This lever pulls down and locks the lid of a portable equipment case; two a case, 1,000 a year. It turns on a 3 mm steel pin, the datum, in a notch at least 19.8 mm wide in a link that hangs from the lid. The tub offers a lip with a flat underside 12 mm above the pin, and behind it a 25° lead-in. The tub's wall is 18 mm behind the pin at 19 mm below it. A fixed 4 mm steel pin crosses 3.5 mm behind and 32 mm below. Guard ribs, 54 mm apart, reach 10 mm in front of the pin at their furthest, and the shut lever must reach no further. It should close by thumb, stay shut when the case is jolted, and hold 32 N plus the push of a sponge seal.

To stay shut under load, the lever must pass over centre. Its toe, rounded to 2.8 mm, bears under the lip with its centre 9.2 mm above the pin and 2.2 mm past it. On the way it draws the lid √(9.2² + 2.2²) − 9.2 = 0.26 mm further into the seal, and that must be overcome to open it.

A 3 mm foot meets the tub's wall and stops the lever there. Against jolts, a springy finger 1.3 mm thick slips under the fixed pin and snaps a 0.6 mm barb behind it, at an estimated 12 N still to be tested.

The thumb plate is 52 mm wide and ends 43 mm below the pin, for leverage. The tongue is 19 mm wide. Its bore narrows with the draft from 3.3 mm at the ends to 3.1 mm in the middle, and so still turns freely. Every feature runs along the pin, so PA6-GF30 can be moulded in two plates without slides. Small cored holes thin the tongue.

The model, in CadQuery:

```python
"""Latch lever. Its toe bears under the tub's lip past centre, its foot rests on the tub's wall, and its hook snaps behind the catch pin with about 12 N.
Drawn where it sits in the case: the datum pin runs along x at y = -156.5, z = 161, and the front is toward -y."""

import math
import cadquery as cq

CASE_Y = 140
CASE_DRAFT = 2
RIM_Z = 187
SKIRT_Z = 173
FRONT_Y = -165
LATCH_W = 53
LATCH_TONGUE = 19
LEVER_PIN = (-156.5, 161)
CATCH_PIN = (-153, 129)
OVER_CENTRE = 2.2
TOE_R = 2.8
HOOK_Z, HOOK_T, HOOK_BARB = 126.6, 1.3, 0.6


def tan(degrees):
    return math.tan(math.radians(degrees))


def rect(u0, u1, v0, v1, r=0):
    return [(u0, v0, r), (u1, v0, r), (u1, v1, r), (u0, v1, r)]


def along(a, b, u):
    """The point at u on the line through a and b."""
    return (u, a[1] + (b[1] - a[1]) * (u - a[0]) / (b[0] - a[0]))


def sketch(outline):
    """A closed outline of corners (u, v) or (u, v, radius)."""
    corners = [p[:2] for p in outline]
    drawn = cq.Sketch().polygon(corners + corners[:1])
    for p in outline:
        if len(p) > 2 and p[2]:
            corner = cq.selectors.NearestToPointSelector((p[0], p[1], 0))
            drawn = drawn.reset().vertices(corner).fillet(p[2])
    return drawn.reset()


def pad(outline, amount, taper):
    """Extrudes a convex outline from the middle plane toward +x; it narrows as it goes."""
    return cq.Workplane("YZ").placeSketch(sketch(outline)).extrude(amount, taper=taper)


def hole(y, z, d, depth, taper):
    """A tapered core that enters from the side of the tongue."""
    return cq.Workplane(
        obj=cq.Solid.makeCone(
            d / 2, d / 2 - depth * tan(taper), depth,
            cq.Vector(LATCH_TONGUE / 2, y, z), cq.Vector(-1, 0, 0),
        )
    )


front, back = FRONT_Y - 1, FRONT_Y + 2.5
by, bz = LEVER_PIN
toe, wall = by - OVER_CENTRE, (RIM_Z - 142) * tan(CASE_DRAFT) - CASE_Y

# the head around the pin; its slopes run on into the leg and the toe
under = ((back, 151), (by + 4.5, bz - 4))
behind = ((by + 4.5, bz + 2), (toe + TOE_R, bz + 6))
before = ((toe - TOE_R, bz + 2), (front, 157))
head = [
    along(*under, front),
    (*under[1], 3),
    (*behind[0], 3),
    along(*behind, toe + 2),
    along(*before, toe - 2),
    (*before[1], 2),
]
toe_outline = [
    (toe - TOE_R, bz),
    (toe + TOE_R, bz),
    (toe + TOE_R, SKIRT_Z, TOE_R - 0.05),
    (toe - TOE_R, SKIRT_Z, TOE_R - 0.05),
]

# a springy finger under the catch pin, with a barb behind the pin and a ramp beyond the barb
y, z = CATCH_PIN
tip = (y + 1.8, z - 1.6 + HOOK_BARB)
finger = rect(FRONT_Y, y + 1.8, HOOK_Z - HOOK_T, HOOK_Z)
barb = [
    (y - 0.3, HOOK_Z - HOOK_T),
    (y + 7, HOOK_Z - HOOK_T),
    (y + 7, HOOK_Z - 0.2),
    (*tip, 0.8),
    along((y + 0.5, HOOK_Z), tip, y - 0.3),
]

lever = (
    pad(head, LATCH_TONGUE / 2, 0.6)
    .union(pad(toe_outline, LATCH_TONGUE / 2, 0.6))
    .union(pad(rect(front, back, 140, 154), LATCH_TONGUE / 2, 0.6))
    .union(pad(rect(front, back, 118, 142, 1), LATCH_W / 2 - 0.5, 0.6))
    .union(pad(rect(back - 1, wall, 139, 142), LATCH_TONGUE / 2, 0.6))
    .union(pad(finger, LATCH_TONGUE / 2, 0.55))
    .union(pad(barb, LATCH_TONGUE / 2, 0.55))
    .cut(hole(by, bz, 3.3, LATCH_TONGUE / 2, 0.6))
)
for dy, dz in ((-5, -5), (-OVER_CENTRE, 5.5)):
    lever = lever.cut(hole(by + dy, bz + dz, 2.6, 8, 1))  # coring

result = lever.mirror("YZ", union=True)
```
